- A door in the rear of a robot vacuum's dust bin. An emptying station sucks it open; otherwise it stays shut.
- Datum: the hinge axis, horizontal, with distances measured down the closed door. Closed, it leans 15 degrees, lower edge outward.
- Frame: a flat seat on the inner side, 0.8 mm inward of the axis, round a window 44.4 mm wide, from 3.5 to 19.3 mm below the axis. There is room down to 22 mm and 47.6 mm between the cheeks, and a radius of 2.3 mm is free round the axis.
- Hinge: two 1.5 mm steel pins, free in 1.65 mm holes in the cheeks. The end of each that is pressed into the door has a straight knurl, 1.6 mm over its ridges.
- A torsion spring sits on the axis at the left end, 3 mm outside and 3.9 mm long, with a leg that bears on the door.
- Swing: 60 degrees outward.
- The robot's own 2.7 kPa suction acts inward.
- Dust on both sides. We need 100,000 a year.

The station's suction must lift this door, so it has to be light, and it must lie flat on its seat. A 1.6 mm ABS plate weighs about 2 g with its hinge barrel and moulds flat.

The plate is 47.2 mm wide, which leaves 0.2 mm at each cheek, and reaches 21.3 mm below the axis. It overlaps the window by 1.4 mm at the sides and 2 mm at the bottom. The robot's suction presses it on to that rim, so it needs no rubber.

A 3.8 mm barrel along the top edge carries the pins. They are pressed into 1.48 mm holes, 5.5 mm deep, and turn with the door.

At the left end a 4.4 mm long notch makes room for the spring on its pin. The notch ends 2.6 mm below the axis, 0.9 mm above the window, so it opens no leak.

CAD program (CadQuery, mm):

```python
"""Port flap."""

import cadquery as cq

HINGE_SEAT = 1.48
FLAP_HALF = 23.6
FLAP_L = 21.3
FLAP_NOTCH = 4.4


def flap_pin_hole(x, way, depth=5.5, lead=0.2):
    """The room of a pin hole that opens at x with a lead-in chamfer and runs along x, way 1 or -1."""
    r = HINGE_SEAT / 2
    return (
        cq.Workplane("XY")
        .polyline([
            (x, 0),
            (x, r + lead),
            (x + way * lead, r),
            (x + way * depth, r),
            (x + way * depth, 0),
        ])
        .close()
        .revolve(360, (0, 0, 0), (1, 0, 0))
    )


plate = cq.Workplane("XY").box(2 * FLAP_HALF, FLAP_L, 1.6).translate((0, -FLAP_L / 2, 0))
barrel = cq.Workplane("YZ", origin=(-FLAP_HALF, 0, 0)).circle(1.9).extrude(2 * FLAP_HALF)

# room for the spring
notch = (
    cq.Workplane("XY")
    .box(FLAP_NOTCH, 4.6, 4, centered=False)
    .translate((-FLAP_HALF, -2.6, -2))
)

result = (
    plate.union(barrel)
    .cut(notch)
    .cut(flap_pin_hole(-FLAP_HALF + FLAP_NOTCH, 1))
    .cut(flap_pin_hole(FLAP_HALF, -1))
)
```
